Bottom of a walking rover's hexagonal body; it carries the equipment and ties six leg brackets together. Datum: body centre, x forward, mm.

- Wall inner faces meet at (±272, ±147) and (0, ±202). Their flanges fold under the plate with a 1 mm inside radius. M3 screws come from below, 9 in from each wall and 75 either side of its middle.
- Leg posts at (±295, ±170), facing inward at 45°, and (0, ±232), facing straight inward. M6 screws from below, 50 and 84 inboard of each.
- Equipment, M3 from above: (-135, ±79.5), (-46, ±57), (86, ±57), (175, ±56), (-215, ±46), (-170, -115), (-100, -115), (-163, 115), (-107, 115).
- Cable grips for 12 mm holes: (±211.6, ±129), (-30, -144), (30, 144).
- Load: 2.5 kg of equipment; 250 N level at each post.
- One needed.

The leg forces lie in the plane of the plate, where even thin sheet is stiff, so 2 mm of 5052-H32 does. It weighs about 1 kg. With one to make and 44 holes to place, laser cutting puts outline and holes in one set-up without a jig.

The outline lies 1.2 mm inside the walls' inner faces. Without that gap the plate's edge would ride on the 1 mm radius of the folded flanges and hold the walls off.

A 2 mm sheet is too thin for a good M3 thread, so the 26 small holes are 4.2 mm, for self-clinching nuts. Walls and equipment can then be unscrewed from one side. The twelve bracket holes are 6.6 mm, to clear M6, and six 12 mm holes take the cable grips. Square edges on the rim can cut hands during assembly, so it has a 0.3 mm chamfer all round, top and bottom; a hand deburring tool cuts it after the laser.

The part in CadQuery (millimetres):

```python
"""Floor plate."""

from math import atan2, degrees
import cadquery as cq

EDGE_BREAK = 0.3  # chamfer on the rims of sheets that are too large to tumble
CLINCH_HOLE = 4.2
CLEAR = {2: 2.4, 2.5: 2.9, 3: 3.4, 4: 4.5, 5: 5.5, 6: 6.6}  # ISO 273 medium
FLOOR_T = 2
HIP_X, HIP_Y, HIP_MID_Y = 295, 170, 232
BODY_X, BODY_Y, BODY_MID_Y = 272, 147, 202
PANEL_BEND = 1
PANEL_SCREW_IN = 9
PANEL_SCREW_AT = 75
GLAND_HOLE = 12  # passes the plug of a knee's cable; a split grommet then grips the cable
COLUMN_AT = 84
HIPS = [(-HIP_X, -HIP_Y, 45, -90), (0, -HIP_MID_Y, 90, -90), (HIP_X, -HIP_Y, 135, -90), (HIP_X, HIP_Y, -135, 90), (0, HIP_MID_Y, -90, 90), (-HIP_X, HIP_Y, -45, 90)]
BRACKET_SCREW_AT = 50
BATTERY = (75, 135, 70)
BATTERY_X = -135
STRAP_T = 1
STRAP_FOOT = 16
BOARD = (96, 72, 1.6)
BOARD_PITCH = 22
CAGE_X = 20
COMPUTER, CONVERTER, CONTACTOR, FUSE_BOX = (175, 0, 90, 100, 76, 28), (-135, -115, 0, 58, 36, 20), (-135, 115, 0, 44, 36, 40), (-215, 0, 90, 80, 36, 28)
UNIT_EAR = 6
FLOOR_GLAND = (88, 30)  # from the post
CORNERS = [(-BODY_X, -BODY_Y), (0, -BODY_MID_Y), (BODY_X, -BODY_Y), (BODY_X, BODY_Y), (0, BODY_MID_Y), (-BODY_X, BODY_Y)]


def place_at(x, y, turn):
    return cq.Location(cq.Vector(x, y, 0), cq.Vector(0, 0, 1), turn)


HIP_PLACES = [place_at(x, y, inward) for x, y, inward, _ in HIPS]
WALLS = [place_at((a[0] + b[0]) / 2, (a[1] + b[1]) / 2, degrees(atan2(b[1] - a[1], b[0] - a[0]))) for a, b in zip(CORNERS, CORNERS[1:] + CORNERS[:1])]
GLAND_SIDES = [-1, 1, 1, -1, 1, 1]  # the side of each hip on which the knee's cable comes in


def plan_of(place, x, y):
    at = (place * cq.Location(cq.Vector(x, y, 0))).toTuple()[0]
    return at[0], at[1]


def unit_screws(unit):
    x, y, turn, length, *_ = unit
    return [plan_of(place_at(x, y, turn), side * (length / 2 + UNIT_EAR), 0) for side in (-1, 1)]


PANEL_SCREWS = [plan_of(wall, side * PANEL_SCREW_AT, PANEL_SCREW_IN) for wall in WALLS for side in (-1, 1)]
STRAP_SCREWS = [(BATTERY_X, side * (BATTERY[1] / 2 + STRAP_T + STRAP_FOOT / 2 + 3)) for side in (-1, 1)]
CAGE_SCREWS = [(CAGE_X + sx * 3 * BOARD_PITCH, sy * (BOARD[0] / 2 + 9)) for sx in (-1, 1) for sy in (-1, 1)]
UNIT_SCREWS = STRAP_SCREWS + CAGE_SCREWS + [at for unit in (COMPUTER, CONVERTER, CONTACTOR, FUSE_BOX) for at in unit_screws(unit)]
FLOOR_GLANDS = [plan_of(hip, FLOOR_GLAND[0], side * FLOOR_GLAND[1]) for hip, side in zip(HIP_PLACES, GLAND_SIDES)]
HIP_SCREWS = [plan_of(hip, u, 0) for hip in HIP_PLACES for u in (BRACKET_SCREW_AT, COLUMN_AT)]

plate = (
    cq.Workplane("XY")
    .polyline(CORNERS)
    .close()
    .offset2D(-PANEL_BEND - 0.2, "intersection")
    .extrude(FLOOR_T)
    .faces("|Z")
    .edges()
    .chamfer(EDGE_BREAK)  # the rim, top and bottom
)

result = (
    plate.faces(">Z")
    .workplane(origin=(0, 0, FLOOR_T))
    .pushPoints(HIP_SCREWS)
    .hole(CLEAR[6])
    .pushPoints(FLOOR_GLANDS)
    .hole(GLAND_HOLE)
    .pushPoints(PANEL_SCREWS + UNIT_SCREWS)
    .hole(CLINCH_HOLE)
)
```
